The rear half of a 400 V control box, IP54, screws to a 167 mm high steel panel on a vacuum lifter, over a 3 mm sponge gasket to be squeezed by a third; 150 a year. From its floor's centre (x right, y up, z out), M4 screws sit at (-30, -28) and (-76, -2), M5 at (80, -2) and (32, 58), an earth screw that must clamp bare panel at (7, -56), and the lid's 3.5 mm thread-forming screws at (±89, ±64). The right wall takes an M16 gland, a G1/8 switch and an M12 gland at (y, z) = (20, 38), (44, 18) and (-45, 44), the lower wall a 22 mm sounder and M16 and M12 glands at (x, z) = (-66, 19), (-37, 20) and (-12, 20), and the floor a board on 68 x 42 mm centres at (-44, 34), a power supply on 39 mm centres at (48, -37) and a terminal strip on 24 mm centres at (16, 28).

So many posts, seats and seals in one shell justify a mould, even at 150 a year. PC-ABS V0 is tough, insulates and resists flame, as mains gear needs.

The box is 190 x 140 mm at its mouth and 56 mm deep, with 3 mm walls drafted by 1 degree. The lid's screws go into corner posts outside the seal. Each post is cored from below up to 2 mm under the screw hole, so it stays shut and its cored part does not sink. Round the screw hole the plastic is still 4.5 mm thick and more, against 3 mm in the walls, so a shallow sink mark may show outside at each corner near the mouth. A tongue 1 mm high runs round the mouth to press into the lid's gasket.

Feet 2 mm high under the four fixing screws set the gasket's squeeze. At the earth screw the floor has a 30 x 14 mm slot, so the screw clamps metal only.

Bosses 6 mm high carry the electronics. The side holes are drilled in a jig, which saves slides in the mould.

CAD program (build123d, mm):

```python
"""Box base."""

import math
from build123d import *

M3, M4, M5, M6 = (3, 0.5, 2.5), (4, 0.7, 3.3), (5, 0.8, 4.2), (6, 1, 5)
M8, M10, M12 = (8, 1.25, 6.8), (10, 1.5, 8.5), (12, 1.75, 10.2)
CLEAR = {M3: 3.4, M4: 4.5, M5: 5.5, M6: 6.6, M8: 9, M10: 11, M12: 13.5}  # ISO 273
DRAFT = 1
LID_PILOT = 2.7
LID_GRIP = 11.5
BOX_W = 190
BOX_H = 140
BOX_BASE = 56
BOX_WALL = 3
BOX_POSTS, BOX_CORNER = (178, 128), 12.5
TONGUE_W = 1.6
TONGUE_H = 1
FOOT_D = 10
FOOT_H = 2
BOX_SCREWS, FRAME_SCREWS = [(-30, -28), (-76, -2)], [(80, -2), (32, 58)]  # into the panel, and through it into the frame
EARTH_AT, EARTH_SLOT = (7, -56), (30, 14)  # the floor is open there, so that the earth screw clamps bare metal only
GLAND_AT, SENSOR_AT, LIMIT_GLAND_AT = (20, 38), (44, 18), (-45, 44)  # y and z in the right wall
SOUNDER_AT, MOTOR_GLAND_AT, BATTERY_GLAND_AT = (-66, 19), (-37, 20), (-12, 20)  # x and z in the lower wall
SUPPLY_AT, STRIP_AT, BOARD_AT, BOSS_H = (48, -37), (16, 28), (-44, 34), 6
BOARD_HOLES = (68, 42)
UP, DOWN = (Align.CENTER, Align.CENTER, Align.MIN), (Align.CENTER, Align.CENTER, Align.MAX)
CUT = Mode.SUBTRACT


def tan(degrees):
    return math.tan(math.radians(degrees))


def grid(width, height):
    return [(i * width / 2, j * height / 2) for j in (-1, 1) for i in (-1, 1)]


def sunk(diameter, depth):
    """A plain hole, down from the current locations."""
    Cylinder(diameter / 2, depth, align=DOWN, mode=CUT)


def cored(diameter, depth):
    """A moulded hole, down from the current locations; the diameter is that of its floor."""
    Cone(diameter / 2, diameter / 2 + depth * tan(DRAFT * 0.6), depth, align=DOWN, mode=CUT)


def boss(diameter, height):
    """A moulded boss, up from the current locations or down if its height is negative; the diameter is that of its tip."""
    radii = (diameter / 2 + abs(height) * tan(DRAFT), diameter / 2)
    Cone(*(radii if height > 0 else radii[::-1]), abs(height), align=UP if height > 0 else DOWN)


def box_body(depth):
    """Half of the box as a solid, its floor on z = 0."""
    with BuildPart() as body:
        with BuildSketch(Plane.XY.offset(depth)):
            RectangleRounded(BOX_W, BOX_H, 4)
        extrude(amount=-depth, taper=DRAFT)
    return body.part


def box_mouth(out=0):
    """The opening between the four corner posts, grown by out."""
    with BuildSketch() as mouth:
        Rectangle(BOX_W - 2 * (BOX_WALL - out), BOX_H - 2 * (BOX_WALL - out))
        with Locations(*grid(BOX_W, BOX_H)):
            RectangleRounded(2 * (BOX_CORNER - out), 2 * (BOX_CORNER - out), 5 - out, mode=CUT)
    return mouth.sketch


def box_hollow(depth):
    with BuildPart() as hollow:
        with BuildSketch(Plane.XY.offset(depth)):
            add(box_mouth())
        extrude(amount=BOX_WALL - depth, taper=DRAFT)
        fillet(hollow.faces().sort_by(Axis.Z)[0].edges(), 1)
    return hollow.part


def box_seam(z, outer, inner, height):
    """A band that runs all round the mouth, inside the lid's screws: the tongue."""
    with BuildPart() as seam:
        with BuildSketch(Plane.XY.offset(z)):
            add(box_mouth(outer))
            add(box_mouth(inner), mode=CUT)
        extrude(amount=height)
    return seam.part


SUPPLY_HOLES, STRIP_HOLES, SUPPLY_BOSS = 39, 24, 12
SUPPLY_SCREWS = [(SUPPLY_AT[0] + side * SUPPLY_HOLES / 2, SUPPLY_AT[1]) for side in (-1, 1)]


def right_wall(y, z):
    """A place on the base's drafted right wall, with z pointing out."""
    return Location((BOX_W / 2 - (BOX_BASE - z) * tan(DRAFT), y, z), (0, 90 + DRAFT, 0))


def lower_wall(x, z):
    return Location((x, (BOX_BASE - z) * tan(DRAFT) - BOX_H / 2, z), (90 + DRAFT, 0, 0))


BOX_DRILLINGS = [(right_wall(*GLAND_AT), 16.2), (right_wall(*SENSOR_AT), 10), (right_wall(*LIMIT_GLAND_AT), 12.2),
                 (lower_wall(*SOUNDER_AT), 22.5), (lower_wall(*MOTOR_GLAND_AT), 16.2), (lower_wall(*BATTERY_GLAND_AT), 12.2)]


def box_base_moulding():
    with BuildPart() as base:
        add(box_body(BOX_BASE))
        add(box_hollow(BOX_BASE), mode=CUT)
        add(box_seam(BOX_BASE, TONGUE_W, 0, TONGUE_H))
        with Locations(*BOX_SCREWS, *FRAME_SCREWS):
            boss(FOOT_D, -FOOT_H)
        with Locations(*[(x, y, BOX_BASE) for x, y in grid(*BOX_POSTS)]):
            cored(LID_PILOT, LID_GRIP)
        with Locations(*[Location((x, y, 0), (180, 0, 0)) for x, y in grid(*BOX_POSTS)]):
            cored(6.4, BOX_BASE - LID_GRIP - 2)
        for middle, spots, pilot in ((BOARD_AT, grid(*BOARD_HOLES), 2.45), (STRIP_AT, [(0, -STRIP_HOLES / 2), (0, STRIP_HOLES / 2)], 2.1)):
            with Locations(*[(middle[0] + x, middle[1] + y, BOX_WALL) for x, y in spots]):
                boss(6, BOSS_H)
                with Locations((0, 0, BOSS_H)):
                    sunk(pilot, BOSS_H + 1.5)
        with Locations(*[(x, y, BOX_WALL) for x, y in SUPPLY_SCREWS]):
            boss(SUPPLY_BOSS, BOSS_H)
        with Locations(*[Location((x, y, 0), (180, 0, 0)) for x, y in SUPPLY_SCREWS]):
            cored(6.5, BOX_WALL + BOSS_H - 4)
            sunk(CLEAR[M3], BOX_WALL + BOSS_H)
        with BuildSketch():
            with Locations(*BOX_SCREWS):
                Circle(CLEAR[M4] / 2)
            with Locations(*FRAME_SCREWS):
                Circle(CLEAR[M5] / 2)
            with Locations((EARTH_AT[0], EARTH_AT[1] + (EARTH_SLOT[0] - EARTH_SLOT[1]) / 2)):
                SlotOverall(*EARTH_SLOT, rotation=90)
        extrude(amount=BOX_WALL, both=True, mode=CUT)
    return base.part


with BuildPart() as base:
    add(box_base_moulding())
    for place, diameter in BOX_DRILLINGS:
        with Locations(place):
            Cylinder(diameter / 2, 2 * BOX_WALL + 1, mode=CUT)

result = base.part
```
